The pump of a pool cleaning robot lifts filtered water straight up through a round ring. Needed: the rotor that does this work, 40,000 a year.

Heights run up from where the flat on the motor's shaft begins.
- Shaft: 8 mm, one flat 3 mm from its centre, ending at 14 mm, with an M4 thread in its end.
- Ring: bore 70.9 mm at height 4, narrowing to 70.5 mm at 21.5.
- Duty: 15 m³/h against about 9 kPa at 2,800 rpm, turning anticlockwise seen from above. The motor is rated at 0.22 N m.
- Fine sand and hair get past the filter.
- It must come off with one screw.

High flow at low pressure calls for an axial rotor. The useful power is 0.0042 m³/s x 9,000 Pa = 38 W, and the motor gives 0.22 x 293 = 64 W, so 58 % efficiency is enough. That has to be tested.

The blades reach 69 mm across and leave about 0.9 mm to the ring for sand. Between hub and ring the water rises at about 1.1 m/s. Each blade climbs 8.5 mm in 100°, or 30.6 mm a turn, which at 46.7 turns a second is 1.4 m/s: a little more than the flow, as a working blade needs.

Three blades of 100° cover 300° and never overlap seen from above. The blades therefore let the mould open straight along the axis, with a parting face that winds through them. So does the hub: it is straight from height 5 to 13.5 mm, where that face meets it, and narrows by 0.6° from there toward each end. If it narrowed upward over its whole height, it would catch the lower mould half under the blades by up to 0.13 mm a side. PP-GF30 keeps the thin blades stiff in water.

The hub is 15 mm across, with a flatted socket to carry the torque and a 2.5 mm end wall that the M4 screw clamps to the shaft.

CAD program (CadQuery, mm):

```python
"""Impeller. The shaft's flat begins at z = 158.5, which is height 0 in the brief."""

from math import radians, tan
import cadquery as cq

WALL = 2.5
DRAFT = 0.6


def slope(angle):
    return tan(radians(angle))


SHAFT, SHAFT_FLAT = 8, 3  # the motor shaft's diameter, and its flat's distance from the centre
IMPELLER_R, IMPELLER_Z, BLADES = 34.5, (158.5, 175), 3
BLADE_Z = (163.5, 172)


def blade():
    """One blade, rising through 100 degrees."""
    low, high = BLADE_Z
    sections = []
    for k in range(6):
        z, half = high - (high - low) * (k / 5) ** 0.85, (0.7, 1.2, 1.3, 1.3, 1.1, 0.7)[k]
        corners = [(6, 0, z - half * 1.3), (IMPELLER_R, 0, z - half),
                   (IMPELLER_R, 0, z + half), (6, 0, z + half * 1.3)]
        section = cq.Wire.makePolygon([cq.Vector(*p) for p in corners], close=True)
        sections.append(section.rotate(cq.Vector(0, 0, 0), cq.Vector(0, 0, 1), 20 * k))
    return cq.Workplane(obj=cq.Solid.makeLoft(sections))


low, high = IMPELLER_Z
# The hub is straight where the mould's parting face winds through the blades, and narrows from there toward each end.
impeller = (
    cq.Workplane("XZ")
    .polyline([(0, low), (7.5 - (BLADE_Z[0] - low) * slope(DRAFT), low), (7.5, BLADE_Z[0]), (7.5, BLADE_Z[1]),
               (7.5 - (high - BLADE_Z[1]) * slope(DRAFT), high), (0, high)])
    .close()
    .revolve(360, (0, 0), (0, 1))
)
for k in range(BLADES):
    impeller = impeller.union(blade().rotate((0, 0, 0), (0, 0, 1), 360 * k / BLADES), clean=False)

# The shaft's socket, with a flat toward +x
d, flat, top = SHAFT + 0.3, SHAFT_FLAT + 0.17, high - WALL
narrowing = (top - low) * slope(0.55)
socket = (
    cq.Workplane("XZ")
    .polyline([(0, low), (d / 2, low), (d / 2 - narrowing, top), (0, top)])
    .close()
    .revolve(360, (0, 0), (0, 1))
    .intersect(
        cq.Workplane("XZ")
        .polyline([(-d, low), (flat, low), (flat - narrowing, top), (-d, top)])
        .close()
        .extrude(d, both=True)
    )
)
screw_hole = cq.Workplane("XY", origin=(0, 0, top)).circle(4.4 / 2).extrude(WALL)

result = impeller.cut(socket, clean=False).cut(screw_hole, clean=False)
```
